This gear takes torque from a motorcycle's starter idler (module 2, 20°, 58 teeth on our side) and drives 18 sprags that wedge against its 42 mm track; it turns on a K 25 × 30 × 20 needle bearing, which needs a 30 mm bore. With heights from the gear's lower face, the sprags touch the track from 8.25 to 18.75 mm with feet of 4.3 mm radius, a ring that turns separately hangs down to 6 mm outside 52 mm diameter, and a thrust washer of 39 mm outside diameter rests on the gear at 22.5 mm. Before the gear is pushed in, the feet stand on a circle of about 38.7 mm; cranking takes 40 N m with peaks of 100 N m, when each sprag presses with 5.6 kN, oil at 130 °C arrives at the needles and must reach feet and washer, and 20,000 gears are needed a year.

Hard teeth and a hard track on a tough core call for case-hardening steel, 16MnCr5: forged, turned, hobbed, carburised, then ground on track, bore and boss end.

The toothed plate is 5 mm thick, which leaves 1 mm below the ring. At 100 N m the teeth carry 100 / 0.058 = 1,724 N, about 410 MPa at the root. Six 22.5 mm holes save about 94 g.

The boss has a 6 mm wall. Its track is ground from 7.5 to 19 mm, and a 41.4 mm neck below lets the wheel run out. The top tapers to 38 mm, inside the circle of the feet, so it spreads the sprags on entry.

Three 1.5 mm holes at 13.5 mm oil the feet, and three grooves 0.5 mm deep oil the washer. Contact pressure is about 2,350 MPa, or 2,600 over a hole. The case is only 0.6 mm deep, to spare the teeth's core, so the ground track keeps about 0.5 mm.

CAD program (FreeCAD, mm):

```python
"""Starter gear."""

from math import acos, cos, degrees, pi, radians, sin, tan
import FreeCAD as App
import Part
from FreeCAD import Vector

EDGE = 0.5                                          # chamfers and inside corners of turned faces
GEAR_TEETH = dict(module=2, teeth=58, pressure_angle=20, shift=0, backlash=0.1)
GEAR_D, GEAR_T, GEAR_ROOT_R = 120, 5, 0.8
GEAR_BEVEL_W, GEAR_BEVEL_H, GEAR_BEVEL_R = 2, 0.8, 4
LIGHT_N, LIGHT_D, LIGHT_PCD, LIGHT_PHASE = 6, 22.5, 77, -1
BOSS_D, BOSS_H = 42, 22.5                           # the inner track
LEAD_W, LEAD_H = 2, 3.5                             # spreads the sprags as the gear goes in
NECK_D, NECK_H, NECK_R, TRACK_H = 41.4, 6.6, 0.8, 7.5   # grinding relief under the track
OIL_N, OIL_D, OIL_SINK_D = 3, 1.5, 2                # holes that lead oil from the needles to the sprags' feet
OIL_GROOVE_R, OIL_GROOVE_H = 1.5, 0.5               # as many grooves across the boss's end oil the washer
NEEDLE_OD = 30
WASHER_T = 1.8
SPRAG_L = 10.5
SPRAG_PLAY = 0.5
THRUST_H = 5.3
JOINT_Z = BOSS_H + WASHER_T - THRUST_H
LEDGE_H = SPRAG_L + SPRAG_PLAY
SPRAG_Z = JOINT_Z - LEDGE_H / 2

ORIGIN, X_AXIS, Z_AXIS = Vector(0, 0, 0), Vector(1, 0, 0), Vector(0, 0, 1)


def polar(r, angle):
    return r * cos(radians(angle)), r * sin(radians(angle))


def flank(r, module, teeth, pressure_angle, shift, backlash):
    """Half the angle, in degrees, that an involute tooth takes up at radius r."""
    alpha, pitch_r = radians(pressure_angle), module * teeth / 2
    thickness = module * (pi / 2 + 2 * shift * tan(alpha)) - backlash
    phi = acos(min(pitch_r * cos(alpha) / r, 1))
    return degrees(thickness / (2 * pitch_r) + tan(alpha) - alpha - tan(phi) + phi)


def hobbed(form, tip_d, root_r, height):
    """The spaces of a hobbed wheel, with a tooth on +X."""
    low, high = form["module"] * (form["teeth"] / 2 + form["shift"] - 1.25), tip_d / 2 + EDGE
    inner, middle, outer = [Vector(*polar(r, 180 / form["teeth"] - flank(r, **form)), 0)
                            for r in (low, low + 0.6 * (high - low), high)]
    inner2, middle2, outer2 = [Vector(p.x, -p.y, 0) for p in (inner, middle, outer)]
    outline = Part.Wire([
        Part.Arc(inner, middle, outer).toShape(),
        Part.makeLine(outer, outer2),
        Part.Arc(outer2, middle2, inner2).toShape(),
        Part.makeLine(inner2, inner),
    ])
    space = Part.Face(outline).extrude(Vector(0, 0, height))
    root_edges = [e for e in space.Edges
                  if abs(e.CenterOfMass.x - inner.x) < 1e-6
                  and abs(abs(e.CenterOfMass.y) - inner.y) < 1e-6]
    space = space.makeFillet(root_r, root_edges)
    return [space.rotated(ORIGIN, Z_AXIS, (i + 0.5) * 360 / form["teeth"])
            for i in range(form["teeth"])]


def turned(points, base, axis):
    """Solid of revolution from the corners of its half section."""
    return Part.Face(Part.makePolygon(points + points[:1])).revolve(base, axis, 360)


def circles(shape, d, z):
    """The level circular edges of diameter d at height z."""
    return [e for e in shape.Edges
            if isinstance(e.Curve, Part.Circle)
            and abs(e.Curve.Radius - d / 2) < 1e-6
            and abs(e.Curve.Center.z - z) < 1e-6]


# both oil tools start inside the bore, clear of the axis, and run out past the boss
oil_start, oil_end = NEEDLE_OD / 4, BOSS_D / 2 + 1
oil_hole = turned([
    Vector(oil_start, 0, SPRAG_Z), Vector(oil_start, OIL_D / 2, SPRAG_Z),
    Vector(BOSS_D / 2 - (OIL_SINK_D - OIL_D) / 2, OIL_D / 2, SPRAG_Z),
    Vector(oil_end, OIL_SINK_D / 2 + 1, SPRAG_Z), Vector(oil_end, 0, SPRAG_Z),
], Vector(0, 0, SPRAG_Z), X_AXIS)
oil_groove = Part.makeCylinder(
    OIL_GROOVE_R, oil_end - oil_start,
    Vector(oil_start, 0, BOSS_H + OIL_GROOVE_R - OIL_GROOVE_H), X_AXIS)

# half section, as (diameter, height)
corners = [
    (NEEDLE_OD, EDGE), (NEEDLE_OD + 2 * EDGE, 0), (GEAR_D, 0), (GEAR_D, GEAR_T - GEAR_BEVEL_H),
    (GEAR_D - 2 * GEAR_BEVEL_W, GEAR_T), (NECK_D, GEAR_T), (NECK_D, NECK_H),
    (BOSS_D, TRACK_H), (BOSS_D, BOSS_H - LEAD_H), (BOSS_D - 2 * LEAD_W, BOSS_H),
    (NEEDLE_OD + 2 * EDGE, BOSS_H), (NEEDLE_OD, BOSS_H - EDGE),
]
gear = turned([Vector(d / 2, 0, z) for d, z in corners], ORIGIN, Z_AXIS)
gear = gear.makeFillet(GEAR_BEVEL_R, circles(gear, GEAR_D - 2 * GEAR_BEVEL_W, GEAR_T))
gear = gear.makeFillet(NECK_R, circles(gear, NECK_D, GEAR_T))
# the seam goes to +Y, where it meets a tooth space and stays clear of the oil holes and grooves
gear = gear.rotated(ORIGIN, Z_AXIS, 90)

lights = [
    Part.makeCylinder(LIGHT_D / 2, GEAR_T,
                      Vector(*polar(LIGHT_PCD / 2, LIGHT_PHASE + i * 360 / LIGHT_N), 0))
    for i in range(LIGHT_N)
]
gear = gear.cut(lights)
for i in range(OIL_N):
    for tool in (oil_hole, oil_groove):
        gear = gear.cut(tool.rotated(ORIGIN, Z_AXIS, i * 360 / OIL_N))
gear = gear.cut(hobbed(GEAR_TEETH, GEAR_D, GEAR_ROOT_R, GEAR_T))

result = gear
Part.show(result)
```
